In the nose of a camera drone, a stabilised camera stands on four soft dampers, to keep the rotors' 140 Hz out of the picture. This part joins the two. The datum is the midpoint between the rear dampers, at the part's underside.

Dampers sit at x ±19, at 0 and 13 mm forward. Each has a 3.4 mm neck that takes a plate 1.2 mm thick. The camera's hanger comes up against the underside and takes two M1.7 screws from above, 6.4 mm behind the datum at x ±5.5, with a 5 x 1.2 mm tenon between them. Its top is 17.2 mm wide. Camera and hanger weigh about 20 g, most of it ahead of those screws.

A control board, 31 x 20 mm, lies on top, centred 9 mm forward, with its underside 3.6 mm up. It has M1.4 screws at x ±12.5, 16 mm forward. Flat cables come up to it just behind the rear dampers. From 8.5 mm behind the datum, a fixed shelf 3.2 mm up covers the part.

Only the dampers should flex, so the mount has to be stiff yet flat enough to float under the shelf. It is a 1.2 mm plate in PC-ABS, the thickness that the dampers grip, injection moulded and parted through the plate.

The hanger's screws lie behind the dampers, on a tongue 21 mm wide. Two ribs, 1 mm thick and 1.2 mm proud, run from the tongue forward between the dampers and carry its bending into the plate. They end 2.4 mm above the underside, which leaves 0.8 mm below the shelf for movement.

The damper holes are 3.4 mm with a chamfer below, where the dampers are pulled in. A slot with 0.1 mm of play a side takes the hanger's tenon and brings the screw holes into line. The tenon can still turn 2.3° either way, so it is the two screws, in 1.9 mm holes, that bring the camera back to within about 1° of square after service. Two bosses hold the board's screws at its front, and two plain pegs prop its rear. A 15 x 3 mm slot at the root of the tongue lets the flat cables up, and a larger window opens the plate under the board.

The model, in CadQuery:

```python
"""Gimbal mount. Stands on the dampers, with the gimbal board on top and the hanger under its ribbed tongue.
Drawn where it sits in the drone: the brief's datum is at (0, -46.5, 42.2), forward is -y and up is +z."""

import math
import cadquery as cq

WALL = 1.2  # shells
DRAFT = math.tan(math.radians(1))
GAP = 0.1  # at seams
LEAD_IN = 0.3  # at the mouths of bores
CHIN = 37
GIMBAL = (0, -65, 19.8)
YOKE_SEAT = 15.5
ROLL_MOTOR = (13, 9)
DAMPERS = [(19, -46.5), (19, -59.5)]
DAMPER_H = 4
DAMPER_NECK = 3.4
MOUNT_Z = CHIN + WALL + DAMPER_H
MOUNT_Y = GIMBAL[1] + YOKE_SEAT + ROLL_MOTOR[1]  # the roll motor's seat
HANGER_W = 17.2
HANGER_SCREW = (5.5, MOUNT_Y + 0.4)
HANGER_FLANGE = (MOUNT_Y - 1.4, MOUNT_Y + 3.9)
HANGER_TENON = (5, 1.2)
SHELF_Z = 45.4
GIMBAL_BOARD_AT = (0, -55.5, 45.8)
GIMBAL_BOARD_HOLES = [(12.5, -7)]
PILOT = {1.4: 1.1, 1.7: 1.35}  # for thread-forming screws


def sides(*places):
    return [(s * x, y) for x, y in places for s in (1, -1)]


def window(x0, x1, y0, y1, radius):
    """A cutter for a rounded opening through the plate."""
    return (
        cq.Workplane("XY", origin=((x0 + x1) / 2, (y0 + y1) / 2, MOUNT_Z - 1))
        .rect(x1 - x0, y1 - y0)
        .extrude(WALL + 2)
        .edges("|Z")
        .fillet(radius)
    )


(x, rear), (_, front) = DAMPERS
tongue, end = HANGER_W / 2 + 2, HANGER_FLANGE[1]

# half of the plate: corners (x, y, radius)
corners = [
    (tongue, end, 1),
    (tongue, rear + 3.3, 2),
    (x + 3.3, rear + 3.3, 3.2),
    (x + 3.3, front - 3.3, 3.2),
    (16.5, front - 3.3, 1),
    (14.5, front - 6, 2),
]
plate = (
    cq.Workplane("XY", origin=(0, 0, MOUNT_Z))
    .polyline([(0, end)] + [(a, b) for a, b, _ in corners] + [(0, front - 6)])
    .close()
    .extrude(WALL)
)
for a, b, radius in corners:
    plate = plate.edges(cq.selectors.NearestToPointSelector((a, b, MOUNT_Z + WALL / 2))).fillet(radius)
plate = plate.mirror("YZ", union=True)

# damper holes, with a lead-in from below
plate = (
    plate.faces(">Z")
    .workplane(origin=(0, 0, 0))
    .pushPoints(sides(*DAMPERS))
    .hole(DAMPER_NECK)
    .faces("<Z")
    .edges("%CIRCLE")
    .filter(lambda e: abs(e.radius() - DAMPER_NECK / 2) < 1e-3)
    .chamfer(LEAD_IN)
)

# the hanger's screws and tenon
plate = (
    plate.faces(">Z")
    .workplane(origin=(0, 0, 0))
    .pushPoints(sides(HANGER_SCREW))
    .hole(1.9)
    .faces(">Z")
    .workplane(origin=(0, 0, 0))
    .pushPoints([(0, HANGER_SCREW[1])])
    .rect(HANGER_TENON[0] + 2 * GAP, HANGER_TENON[1] + 2 * GAP)
    .cutThruAll()
)
plate = plate.cut(window(-8, 8, -59, -50, 2.5)).cut(window(-7.5, 7.5, -45.2, -42.2, 1))

# ribs, board bosses and locating posts
root = MOUNT_Z + 0.5
board_z = GIMBAL_BOARD_AT[2]
board_screws = sides(*[(GIMBAL_BOARD_AT[0] + a, GIMBAL_BOARD_AT[1] + b) for a, b in GIMBAL_BOARD_HOLES])
base = cq.Workplane("XY", origin=(0, 0, root))
ribs = (
    base.pushPoints(sides((tongue - 0.9, (front + end + 1) / 2)))
    .rect(1, end - front - 3)
    .extrude(SHELF_Z - 0.8 - root)
)
bosses = base.pushPoints(board_screws).circle(3.2 / 2).extrude(board_z - root)
posts = base.pushPoints(sides((13.5, -47.5))).circle(1.8 / 2).extrude(board_z - root)
mount = plate.union(ribs).union(bosses).union(posts)

# cored holes for the board's thread-forming screws, widening towards their mouths
depth = board_z - MOUNT_Z
tip = (PILOT[1.4] - 0.06) / 2
for a, b in board_screws:
    mount = mount.cut(
        cq.Workplane(obj=cq.Solid.makeCone(tip, tip + depth * DRAFT * 0.7, depth, pnt=cq.Vector(a, b, MOUNT_Z)))
    )

result = mount
```
